Inside a mower's sealed chassis, a rubber bellows closes the round opening through which the cutter's carriage moves up and down, and its top flange must be held down watertight. Heights count from the opening's rim, radii from its axis. The flange, 1.5 mm thick and 54 mm in radius, lies on the rim, which runs from 50 to 53.5 mm. Eight bosses, bored for 2.9 mm screws, stand 1.2 mm high at 60 mm radius, every 45°. The carriage is 71 mm across in the opening; its arm comes down to 10 mm, and between two bosses a sleeve on it reaches in to 64.5 mm radius. The place is damp and warm. 10,000 a year.

The flange needs an even squeeze all round, although the screws pull only at eight points 46 mm apart. A stiff ring does that, and glass-filled nylon is stiff enough to be moulded in one piece and doesn't rust.

The ring rests on the bosses, not on the rubber. That leaves 1.2 mm for a 1.5 mm flange, a squeeze of 20 %, however hard the screws are driven.

The plate is 4 mm thick and 57 mm in radius, so it covers the whole rim. Only small ears, 5.5 mm in radius, reach out to the screws. A full disc out to their edge, 65.5 mm, would foul the carriage's sleeve at 64.5 mm.

A collar, 3 mm high, stands on the inner edge and stiffens the ring between the screws. It makes the ring 7 mm high in all, so its top lies at 8.2 mm, 1.8 mm below the arm's lowest position. The bore is 92 mm, which leaves the carriage more than 10 mm all round.

CAD program (build123d, mm):

```python
"""Bellows ring. z = 0 is its underside, which lies on the bosses, 1.2 above the opening's rim."""

import math
from build123d import *

DRAFT = 1.5
CORE_DRAFT = 0.6  # pins, bosses and ribs
SMALL_CLEAR_D = 3.3
CUT_WELL_R = 50
RING_SCREW_R = 60
RING_SCREWS = 8
RING_T = 4


def tan(degrees):
    return math.tan(math.radians(degrees))


def polar(radius, count, start=0):
    return [(radius * math.cos(a), radius * math.sin(a)) for a in (math.radians(start + 360 * k / count) for k in range(count))]


def peg(d, z0, z1, at=(0, 0), draft=CORE_DRAFT):
    """A drafted round: d across at z0, narrowing toward z1 (widening, if draft is negative)."""
    base, high = Plane((*at, z0), x_dir=(1, 0, 0), z_dir=(0, 0, z1 - z0)), abs(z1 - z0)
    return Solid.make_cone(d / 2, d / 2 - high * tan(draft), high, base) if draft else Solid.make_cylinder(d / 2, high, base)


def ring_screws():
    return polar(RING_SCREW_R, RING_SCREWS, 180 / RING_SCREWS)


with BuildPart() as clamp:
    with BuildSketch():
        Circle(CUT_WELL_R + 7)
        with Locations(*ring_screws()):
            Circle(5.5)
            Circle(SMALL_CLEAR_D / 2, mode=Mode.SUBTRACT)
    extrude(amount=RING_T, taper=DRAFT)
    add(peg(2 * CUT_WELL_R - 2, RING_T, RING_T + 3, draft=3))
    add(peg(2 * CUT_WELL_R - 8, 0, RING_T + 3, draft=-3), mode=Mode.SUBTRACT)

result = clamp.part
```
